- Guides one side of a book block as a robot draws its spine over a milling cutter and then a glue drum.
- Datum: middle of the drum's axis, with y upstream along the lane. Heights count from the binder's bed.
- The spine travels at height 88. The leaves must be held close above it.
- The book's side runs along x −21. It arrives from +y, with leaves slightly fanned.
- The cutter is 60 mm across, at y 98. The drum is 64 mm across, at y 0.
- Two posts, 10 mm stainless hexagons with M5 threads 12 mm deep, stand on the bed's 3 mm sheet. They end at height 90, at (−60, −38) and (−60, 0). Nothing can stand beside the cutter.
- A shoe opposite presses with 50 N, and the cutter adds about 11 N.
- Paper rubs along it all day.
- Needed: 12 a year.

The leaves need support from the cutter to beyond the drum, but the posts stand only beside the drum. The fence is therefore a flat plate with a long arm.

It is 12 mm thick and rests on the posts, so it holds the leaves from 2 to 14 mm above the spine. The guiding face at x −21 starts 18 mm behind the drum and runs straight to y 128.6, just past the cutter. There it bends away by 8 mm, with a 30 mm radius, to gather fanned leaves.

The cutter's teeth reach out to y 128, so the bend's corner lies at y 135 and the tip at y 153. With both 7 mm nearer the drum, the face would already stand 0.7 mm back at y 128, and the leaves would be loose there. The shoe has to match: its designer is asked to move its bend and tip 7 mm upstream too, from y 128 and 146 to y 135 and 153. Neither piece can reach much further, as the open shoe's tip then clears the binder's far cheek by nearly 3 mm.

The arm is 24 mm wide. With 61 N at y 128 it bends under 61 × 88 = 5,370 N mm, which is only 5 MPa and about 0.015 mm in the arm itself. The posts under it will give far more. They stand only 38 mm apart, so the one at y 0 takes 61 × 166 / 38 = 266 N, and the other 205 N the opposite way. Even if both ends of each are held firmly, they bend by 0.14 and 0.11 mm, which swings the face back by about 1 mm at y 128. The bed's sheet will add to that. The cutter reaches 9 mm past the face, so it still mills every leaf. But the leaves may be loose there, as 1 mm is more than the 0.7 mm that the nearer bend would give them. The first fence is to be tried with a fanned block, and if the leaves flutter, the posts must be thicker and their footing stiffer.

The outline is laser-cut from 6061-T6 tooling plate and two 5.5 mm holes are drilled. A laser leaves ridges and burrs on an edge this thick, and bare aluminium greys paper. The guiding face is therefore cut 0.5 mm proud and milled to size, its edges are broken, and the plate is hard-anodised. Paper will still wear the guiding face, so it is to be checked in use.

The model, in FreeCAD:

```python
"""Lane fence."""

import FreeCAD as App
import Part
from FreeCAD import Vector


def grid(us, vs):
    return [(u, v) for u in us for v in vs]


def both(v, centre=0):
    return (centre - v, centre + v)


CLEAR = {3: 3.4, 4: 4.5, 5: 5.5, 6: 6.6, 8: 9, 10: 11, 12: 13.5}
LANE_HALF = 21
SPACER = 6
DRUM_Z = 49
DRUM = (64, 44)
CUTTER_TOP = SPACER + DRUM_Z + DRUM[0] // 2 + 1  # the milled spine passes 1 above the drum, in its film
GUIDE_Z = (CUTTER_TOP + 2, CUTTER_TOP + 14)
FENCE_POSTS = grid([-60], (-38, 0))
FENCE_OUTLINE = [(-LANE_HALF, -50, 3), (-LANE_HALF, 135, 30), (-29, 153, 3), (-45, 153, 3), (-45, 40, 20), (-70, 10, 6), (-70, -50, 3)]  # straight past the cutter's teeth, which reach y 128
FAR = 600


def holes(shape, points, d, span):
    rods = [Part.makeCylinder(d / 2, span[1] - span[0], Vector(x, y, span[0])) for x, y in points]
    return shape.cut(rods)


def prism(points, span):
    """An upright prism; a third number rounds that corner."""
    corners = [Vector(u, v, span[0]) for u, v, radius in points]
    face = Part.Face(Part.makePolygon(corners + corners[:1]))
    solid = face.extrude(Vector(0, 0, span[1] - span[0]))
    for u, v, radius in points:
        middle = Vector(u, v, sum(span) / 2)
        edges = [e for e in solid.Edges if e.CenterOfMass.distanceToPoint(middle) < 1e-3]
        solid = solid.makeFillet(radius, edges)
    return solid


ANY = both(FAR)


def lane_guide(corners, screws):
    guide = prism(corners, GUIDE_Z)
    return holes(guide, screws, CLEAR[5], ANY)


def make_lane_fence():
    """Fence and shoe squeeze the leaves from 2 to 14 above the spine, from y 128.6, just before the cutter, to behind the drum, once the shoe's bend has moved too."""
    return lane_guide(FENCE_OUTLINE, FENCE_POSTS)


result = make_lane_fence()
Part.show(result)
```
